One link in the left wall of a cable chain that folds only toward +y. Datum: cable-side face z = 0, outward positive; mid-height y = 0; pivots at x = ±23.2 mm.

At −x sits a neighbour's R20 lap, z 4.6 to 9, with a 12.2 mm bore (z 2.4 to 7.6) in a 15.6 mm collar, and four 14° blocks, centred on x and y, at radii 9.8 to 17.2, down to z 2.4. At +x sits the opposite half: R20 lap, z 0 to 4.4, 12 mm boss to z 7.7, matching pockets. Swing is 0.1° to 48.5°. Pins have a 7 mm shank, a 15 × 1.4 mm head on the boss and barbs at z 1.4.

Crossbars at x = 0 fill y 12.5 to 20, both sides. Their ends have 14.2 × 5.8 mm slots, hooks 7.4 mm apart at z −3 to −6, tips at y 14.2, and 5.8 mm windows centred at z −8.25.

Loads: 50 N pull, 2 N m at the straight stop. Dry, oil mist. 1,000,000 a year.

The neighbours split the wall into two layers, so the plate is cranked: two 4.4 mm laps, one inner and one outer, joined by a 9 mm waist that clears the neighbours' laps by 0.4 mm.

I mould it in PA6-GF30, which is stiff enough for the stops and needs no machining at a million a year. The tool opens along the pivots, with slides for the lugs.

The inner lap carries a 12 mm boss, which gives 5 mm of bearing: 50 / (12 × 5) = 0.8 MPa. Its pockets span 62.4°, the block's 14° plus the 48.4° swing. A step at z 1.6 catches the pin's barbs.

The waist is cored 6.6 mm deep from the cable side and keeps a 2.4 mm skin, or 2 mm under the label recess.

Each lug is 7.2 mm wide to pass between the hooks. Beads 8.8 mm across give them about 0.7 mm of catch a side. A 14 mm foot locates the bar along the chain, and a 5.6 mm ridge in the window holds the walls at their spacing.

CAD program (FreeCAD, mm):

```python
"""Side plate left."""

import FreeCAD as App
import Part
from FreeCAD import Vector
from math import acos, asin, cos, degrees, radians, sin, tan

PITCH = 46.4
HEIGHT = 40
INNER_WIDTH, INNER_HEIGHT = 57, 25
FOLD = 48.5  # a joint's angle at its bent stop (R56.5)
CAMBER = 0.1
DRAFT, FIT_DRAFT = 1, 0.5  # the lesser on faces that fit
CORNER_R, FACE_R = 0.6, 0.4
BAND = 9
LAP = 4.4
LAP_GAP = 0.4  # round the rim of a lap
HORN, HORN_R, HORN_TIP_R = 13.5, 2, 0.5  # the waist ends this far from each pivot
PAD_D, PAD_H = 34, 0.3
LABEL_L, LABEL_W, LABEL_X, LABEL_Y, LABEL_DEPTH = 11, 4, 2, 16, 0.4
PLAY = 0.2  # of boss, pin, barbs, lug and crossbar
END_PLAY = 0.1  # of the outer lap under the pin's head, which sits on the boss
BOSS_D, BOSS_Z, COLLAR_D, LEAD_IN = 12, 7.7, 15.6, 0.3
STOPS, STOP_ANGLE, STOP_H = 4, 14, 2.2
SECTOR_R0, SECTOR_R1, SECTOR_DEPTH, SECTOR_GAP = 9.5, 17.5, 2.3, 0.3
RIB_ANGLE, RELIEF_DEPTH = 18, 2  # coring of the outer lap
WAIST_WALL, WAIST_DEPTH = 1.7, 6.6
LUG_L, LUG_W, LUG_Y0, LUG_R = 12, 7.2, 12.6, 0.8
FOOT_L = 2.5  # the lug's wide root, which locates the bar along the chain
BEAD_W, BEAD_L, BEAD_LAND, BEAD_RAMP = 8.8, 6.5, 0.6, 1.8  # the beads on the lug's sides
HOLLOW_W, CORE_W, CORE_X, CORE_H = 3.8, 2.6, 5.9, 2.7  # coring of the lug and beside it
RIDGE_W, RIDGE_L = 6.8, 5.6
RIDGE_H, RIDGE_TAPER = 2.5, 5
HEAD_D = 15
HEAD_GAP = 0.3
SHANK_D = 7
STEP_D, STEP_Z = 9, 1.6  # the recess in which the barbs catch
WINDOW_Y = 20.25
SEAT_W = 14.2
SEAT_H = 5.8
HOOK_X = 3.7
HOOK_Z = 1.7
HOOK_SLOPE = 30
HOOK_PRELOAD = 0.1  # the bead lies so much lower than the hook, less its draft, so that a bar is drawn tight
PIVOT = PITCH / 2
BOSS_H = BOSS_Z - LAP + SECTOR_DEPTH
HEAD_SEAT_Z = BOSS_Z - END_PLAY
LUG_Y1 = INNER_HEIGHT / 2 + SEAT_H
LUG_Y = (LUG_Y0 + LUG_Y1) / 2


def loop(arcs, z, inset=0):
    """A wire at height z of arcs (x, y, radius, start, end) and the lines between them; clockwise arcs are hollow."""
    spans = []
    for x, y, radius, start, end in arcs:
        r = radius - inset if end > start else radius + inset
        angles = [radians(a) for a in (start, (start + end) / 2, end)]
        spans.append([Vector(x + r * cos(a), y + r * sin(a), z) for a in angles])
    edges = []
    for span, following in zip(spans, spans[1:] + spans[:1]):
        edges.append(Part.Arc(*span).toShape())
        if span[2].distanceToPoint(following[0]) > 1e-6:
            edges.append(Part.makeLine(span[2], following[0]))
    return Part.Wire(edges)


def tapered(arcs, z, amount, taper):
    """A solid on a loop of arcs, from height z by amount, narrower at its end."""
    inset = abs(amount) * tan(radians(taper))
    return Part.makeLoft([loop(arcs, z), loop(arcs, z + amount, inset)], True, True)


def tapered_prism(points, along, taper):
    """A solid on a convex polygon, narrower at its end."""
    inset = along.Length * tan(radians(taper))
    far = []
    for before, point, after in zip(points[-1:] + points[:-1], points, points[1:] + points[:1]):
        u = (point - before).normalize()
        v = (after - point).normalize()
        far.append(point + along + (v - u) * (inset / u.cross(v).Length))
    return Part.makeLoft([Part.makePolygon(p + p[:1]) for p in (points, far)], True, True)


def cone(x, z, radius, amount, taper):
    """A round solid at x, from height z by amount, narrower at its end."""
    end_radius = radius - abs(amount) * tan(radians(taper))
    return Part.makeCone(radius, end_radius, abs(amount), Vector(x, 0, z), Vector(0, 0, 1 if amount > 0 else -1))


def rounded(width, height, radius, x, y):
    """The arcs of a rounded rectangle centred on x, y."""
    dx, dy = width / 2 - radius, height / 2 - radius
    return [
        (x + dx, y + dy, radius, 0, 90),
        (x - dx, y + dy, radius, 90, 180),
        (x - dx, y - dy, radius, 180, 270),
        (x + dx, y - dy, radius, 270, 360),
    ]


def sectors(x, z, amount, angle, turn, gap=0):
    """Ring sectors round a pivot, the first one centred on turn."""
    r0, r1 = SECTOR_R0 + gap, SECTOR_R1 - gap
    half = angle / 2
    ri, ro = r0 + CORNER_R, r1 - CORNER_R  # to the centres of the corners
    ai = half - degrees(asin(CORNER_R / ri))
    ao = half - degrees(asin(CORNER_R / ro))
    xi, yi = ri * cos(radians(ai)), ri * sin(radians(ai))
    xo, yo = ro * cos(radians(ao)), ro * sin(radians(ao))
    one = tapered([
        (0, 0, r1, -ao, ao),
        (xo, yo, CORNER_R, ao, half + 90),
        (xi, yi, CORNER_R, half + 90, ai + 180),
        (0, 0, r0, ai, -ai),
        (xi, -yi, CORNER_R, 180 - ai, 270 - half),
        (xo, -yo, CORNER_R, -half - 90, -ao),
    ], z, amount, DRAFT)
    one.translate(Vector(x, 0, 0))
    return [one.rotated(Vector(x, 0, 0), Vector(0, 0, 1), turn + i * 360 / STOPS) for i in range(STOPS)]


def cranked_plate():
    """The outer lap at +x with bore and stop blocks, the inner lap at -x with boss and pockets."""
    end = PIVOT - HORN
    rim = HEIGHT / 2 + LAP_GAP
    tip_x = end - HORN_TIP_R
    tip_angle = acos((PIVOT - tip_x) / (rim + HORN_TIP_R))
    tip_y = (rim + HORN_TIP_R) * sin(tip_angle)
    a = degrees(tip_angle)
    horns = [
        (HORN_R - end, HEIGHT / 2 - HORN_R, HORN_R, 90, 180),
        (-tip_x, tip_y, HORN_TIP_R, 180, 180 + a),
        (-PIVOT, 0, rim, a, -a),
        (-tip_x, -tip_y, HORN_TIP_R, 180 - a, 180),
        (HORN_R - end, HORN_R - HEIGHT / 2, HORN_R, 180, 270),
    ]
    waist = horns + [(-x, -y, r, start + 180, stop + 180) for x, y, r, start, stop in horns]

    layer = tapered([(PIVOT, 0, HEIGHT / 2, -90, 90)] + horns, BAND - LAP, LAP, DRAFT)
    layer = layer.makeFillet(FACE_R, [e for e in layer.Edges if e.BoundBox.ZMin > BAND - 0.1])

    boss = cone(-PIVOT, BOSS_Z - BOSS_H, BOSS_D / 2, BOSS_H, FIT_DRAFT)
    boss = boss.makeChamfer(LEAD_IN, [e for e in boss.Edges if e.BoundBox.ZMin > BOSS_Z - 0.1])

    plate = Part.Face(loop(waist, LAP)).extrude(Vector(0, 0, BAND - 2 * LAP))
    plate = plate.fuse([layer, layer.rotated(Vector(0, 0, BAND / 2), Vector(0, 1, 0), 180)]).removeSplitter()

    # Outer lap: wear pad, seat of the pin's head, collar and bore, stop blocks, coring between them
    plate = plate.fuse([
        Part.makeCylinder(PAD_D / 2, PAD_H, Vector(PIVOT, 0, BAND)),
        cone(PIVOT, BAND - LAP, COLLAR_D / 2, -STOP_H, DRAFT),
        *sectors(PIVOT, BAND - LAP, -STOP_H, STOP_ANGLE, 0, SECTOR_GAP),
    ])
    plate = plate.cut([
        Part.makeCylinder((HEAD_D + HEAD_GAP) / 2, LAP, Vector(PIVOT, 0, HEAD_SEAT_Z)),
        cone(PIVOT, BAND - LAP - STOP_H, (BOSS_D + PLAY) / 2, BAND, FIT_DRAFT),
        *sectors(PIVOT, BAND - LAP, RELIEF_DEPTH, 360 / STOPS - RIB_ANGLE, 180 / STOPS),
    ])

    # Inner lap: the boss in a groove for the collar, pockets whose ends stop the blocks, step for the pin's barbs
    plate = plate.cut([
        cone(-PIVOT, LAP, COLLAR_D / 2 + SECTOR_GAP, -SECTOR_DEPTH, DRAFT),
        *sectors(-PIVOT, LAP, -SECTOR_DEPTH, STOP_ANGLE + FOLD - CAMBER, -(FOLD + CAMBER) / 2),
    ])
    plate = plate.fuse(boss)
    plate = plate.cut(Part.makeCylinder(STEP_D / 2, STEP_Z, Vector(-PIVOT, 0, 0)))
    plate = plate.cut(cone(-PIVOT, STEP_Z, (SHANK_D + PLAY) / 2, BAND, -FIT_DRAFT))
    return plate.removeSplitter()


def lugs():
    """The two hollow lugs for the crossbars: a foot, beads for a bar's hooks, and the ridge that stands in its window."""
    under = INNER_HEIGHT / 2 + HOOK_Z - HOOK_PRELOAD
    edge = under + (BEAD_W / 2 - HOOK_X) * tan(radians(HOOK_SLOPE))
    root = under - LUG_R * tan(radians(HOOK_SLOPE))
    lug, foot = [
        tapered(rounded(width, LUG_Y1 - LUG_Y0, LUG_R, 0, LUG_Y), 0, -length, FIT_DRAFT)
        for width, length in ((LUG_W, LUG_L), (SEAT_W - PLAY, FOOT_L))
    ]

    # The beads stop short of the ridge's far end, so that a screwdriver in the window has room between lug and arm
    side = [(HOOK_X - LUG_R, root), (BEAD_W / 2, edge), (BEAD_W / 2, edge + BEAD_LAND), (LUG_W / 2 - PLAY, edge + BEAD_LAND + BEAD_RAMP)]
    outline = [Vector(x, y, 0) for x, y in side] + [Vector(-x, y, 0) for x, y in reversed(side)]
    beads = tapered_prism(outline, Vector(0, 0, -BEAD_L), FIT_DRAFT)

    ridge_z = WINDOW_Y - INNER_WIDTH / 2
    corners = [(-1, -1), (1, -1), (1, 1), (-1, 1)]
    base = [Vector(i * RIDGE_W / 2, HEIGHT / 2 - RIDGE_H, ridge_z + j * RIDGE_L / 2) for i, j in corners]
    ridge = tapered_prism(base, Vector(0, RIDGE_H, 0), RIDGE_TAPER)

    lug = lug.fuse(foot).fuse(beads).fuse(ridge)
    hollows = [rounded(HOLLOW_W, CORE_H, CORNER_R, 0, LUG_Y)]
    hollows += [rounded(CORE_W, CORE_H, FACE_R, x, LUG_Y) for x in (-CORE_X, CORE_X)]
    lug = lug.cut([tapered(hollow, 0, -LUG_L, -FIT_DRAFT) for hollow in hollows]).removeSplitter()
    return [lug, lug.mirror(Vector(0, 0, 0), Vector(0, 1, 0))]


def waist_coring():
    """Hollows in the waist, open to the cable side."""
    wall = HEIGHT / 2 + LAP_GAP + WAIST_WALL
    y = LUG_Y0 - CORNER_R
    angle = asin(y / (wall + CORNER_R))
    x = PIVOT - (wall + CORNER_R) * cos(angle)
    a = degrees(angle)
    hollows = [[
        (PIVOT, 0, wall, 180 + a, 180 - a),
        (x, y, CORNER_R, -a, 90),
        (-x, y, CORNER_R, 90, 180 + a),
        (-PIVOT, 0, wall, a, -a),
        (-x, -y, CORNER_R, 180 - a, 270),
        (x, -y, CORNER_R, -90, a),
    ]]
    for lug_y in (-LUG_Y, LUG_Y):
        hollows.append(rounded(HOLLOW_W, CORE_H, CORNER_R, 0, lug_y))
        hollows += [rounded(CORE_W, CORE_H, FACE_R, core_x, lug_y) for core_x in (-CORE_X, CORE_X)]
    return [tapered(hollow, 0, WAIST_DEPTH, DRAFT) for hollow in hollows]


plate = cranked_plate().cut(waist_coring())
label_corner = Vector(LABEL_X - LABEL_L / 2, LABEL_Y - LABEL_W / 2, BAND - LABEL_DEPTH)
plate = plate.cut(Part.makeBox(LABEL_L, LABEL_W, 2 * LABEL_DEPTH, label_corner))
plate = plate.fuse(lugs())

result = plate.removeSplitter()
Part.show(result)
```
